Inside a robot's elbow an air line has to cross into the rolling forearm. A small rotary fitting does this, and your part holds it on the roll axis.

Positions are in a plane square to that axis, from the link's centre line:
- Roll axis: (0, 10). The rotary fitting goes in from the front and an elbow fitting from behind, on the same line. Each has an M5 stud 3.5 mm long, and air passes from one to the other.
- Support: two 6 mm spacers at (−18, −8) and (22, 10), with M3 screws through them from behind. The screws hold in the motor's plate, which slides up to 1.05 mm each way to tension its belt, and takes the part along.
- Motor: 40 mm square, centred at (9, −17), its corners cut off by 11.8 mm. It runs past the part and must not touch it.
- Harness: passes behind, centred near y = 22, and rubs on whatever edge it meets.

The load is only the hose's pull. 1,500 a year.

Two studs of 3.5 mm share one hole, so 8 mm of thickness takes both and leaves 1 mm between their ends for the air. A single M5 thread right through, at (0, 10), puts both fittings on one line. That line is off the roll axis by as much as the motor's plate is slid, up to 1.05 mm, which the hose takes up by bending.

Everything else is a flat outline, so the part is laser-cut from 6061-T6 plate and then drilled and tapped in a jig. Aluminium of this thickness holds the thread well, and the load is slight.

The outline is a narrow arm from one spacer to the other. It steps round the motor's cut corner with 0.7 to 0.8 mm of room there and along the back face, and 2 mm at the side. Both screw holes are 3.4 mm, with at least 5 mm from centre to edge. The back edge stays at y = 16, short of the harness's centre line. Tumbling rounds it, so that it can't chafe the wires.

The model, in CadQuery:

```python
"""Air bracket."""

import cadquery as cq

ELBOW_OFFSET = 10
J4_AT = (0, ELBOW_OFFSET)
CLEARANCE = {2.5: 2.9, 3: 3.4, 4: 4.5, 5: 5.5, 6: 6.6, 8: 9, 10: 11}
GUARD_SCREWS = ((-18, -8), (22, 10))
AIR_BRACKET_THICK = 8


def air_bracket():
    """Its front face, at z = 8, lies against the two spacers; z = 0 is its rear face. It passes the motor's cut corner."""
    corners = [(-23, -13, 4), (-13, -13, 1), (-13, -9.8, 1), (0.6, 3.8, 1), (27, 3.8, 4), (27, 16, 4), (-4, 16, 6), (-23, -4, 4)]
    plate = cq.Workplane("XY").polyline([(x, y) for x, y, _ in corners]).close().extrude(AIR_BRACKET_THICK)
    for x, y, radius in corners:
        corner = cq.selectors.NearestToPointSelector((x, y, AIR_BRACKET_THICK / 2))
        plate = plate.edges("|Z").edges(corner).fillet(radius)
    return (
        plate.faces(">Z").workplane(origin=(0, 0, AIR_BRACKET_THICK))
        .pushPoints([J4_AT]).hole(5)
        .faces(">Z").workplane(origin=(0, 0, AIR_BRACKET_THICK))
        .pushPoints(GUARD_SCREWS).hole(CLEARANCE[3])
    )


result = air_bracket()
```
